Under a stirrer's head a spindle comes out above open, steaming vessels. One part has to hold the lower bearing in place and keep vapour out of it.

- Datum: spindle axis and the head's flat underside, z = 0, z up.
- The bearing, 35 mm outside, sits in a fixed tube of 41 mm outside diameter. The tube ends at z −2.5, the bearing at z −5.
- Three M3 threads in the underside, at radius 23.5 mm and 30, 150 and 270 degrees.
- The spindle is ground to 20 mm below the bearing. At z −13.5 it widens to a turning shoulder of 25 mm.
- A standard 20 × 28 × 4 mm shaft seal runs on the 20 mm length.
- Axial load on the bearing's outer ring: 40 N preload, under 10 N of hanging weight and up to 35 N when a guard is pulled off the spindle by hand.
- Visible; wiped with isopropyl alcohol.
- 3,000 a year.

Seal and bearing must share an axis, so both seats are turned, from aluminium 6061-T6. A recess 2 mm deep fits over the bearing's outer ring and centres the cap on it. The seal's 28 mm seat lies just below, from z −7 to −11.

The cap stops 0.5 mm short of both the underside and the tube's end. The three screws therefore clamp the bearing and not the casting. Each carries under 30 N from preload, weight and the hand's pull.

Screw heads sit in counterbores and leave 4.5 mm of metal above them. The outside is 55 mm across, which leaves 1 mm around the counterbores, and slopes in to 38 mm at the bottom. The tip ends at z −12.5, 1 mm clear of the turning shoulder. Its mouth is 21 mm, 0.5 mm clear of the spindle all round.

The part in CadQuery (millimetres):

```python
"""Bearing cap."""

import math

import cadquery as cq

LOWER = (17, 35, 10, 22.8)
LOWER_Z = -5
TUBE_D = 41
TUBE_FOOT = -2.5
TUBE_RELIEF_D = 31
BOSS_D, BOSS_H, BOSS_TIP_D, BOSS_TIP = 55, 7, 38, 12.5
BOSS_GAP = 0.5  # below the head's underside and the tube's end, so that the cap's screws clamp the lower bearing
BOSS_SCREW_R = 23.5
BOSS_SCREW_Z = -5
BOSS_SCREW_TURNS = (30, 150, 270)
SEAL_D = 28
SEAL_H = 4
SEAL_Z = -11
LAND_D = 20


def boss_screws():
    return [
        (BOSS_SCREW_R * math.cos(math.radians(turn)), BOSS_SCREW_R * math.sin(math.radians(turn)))
        for turn in BOSS_SCREW_TURNS
    ]


def bearing_cap_bore():
    """From the top: room for the fixed tube, a recess that centres the cap on the bearing, and the seal's seat."""
    socket, recess, seal, mouth = TUBE_D / 2 + 0.3, LOWER[1] / 2, SEAL_D / 2, LAND_D / 2 + 0.5
    return [
        (socket, -BOSS_GAP),
        (socket, TUBE_FOOT - BOSS_GAP),
        (recess, TUBE_FOOT - BOSS_GAP),
        (recess, LOWER_Z),
        (TUBE_RELIEF_D / 2, LOWER_Z),
        (seal, SEAL_Z + SEAL_H),
        (seal, SEAL_Z),
        (mouth, SEAL_Z),
        (mouth, -BOSS_TIP),
    ]


cap = (
    cq.Workplane("XZ")
    .polyline([
        *bearing_cap_bore(),
        (BOSS_TIP_D / 2, -BOSS_TIP),
        (BOSS_D / 2, -BOSS_H),
        (BOSS_D / 2, -BOSS_GAP),
    ])
    .close()
    .revolve(360, (0, 0), (0, 1))
)

screws = cq.Workplane("XY", origin=(0, 0, -BOSS_TIP)).pushPoints(boss_screws())
cap = cap.cut(screws.circle(1.7).extrude(BOSS_TIP))
cap = cap.cut(screws.circle(3).extrude(BOSS_TIP + BOSS_SCREW_Z))

result = cap
```
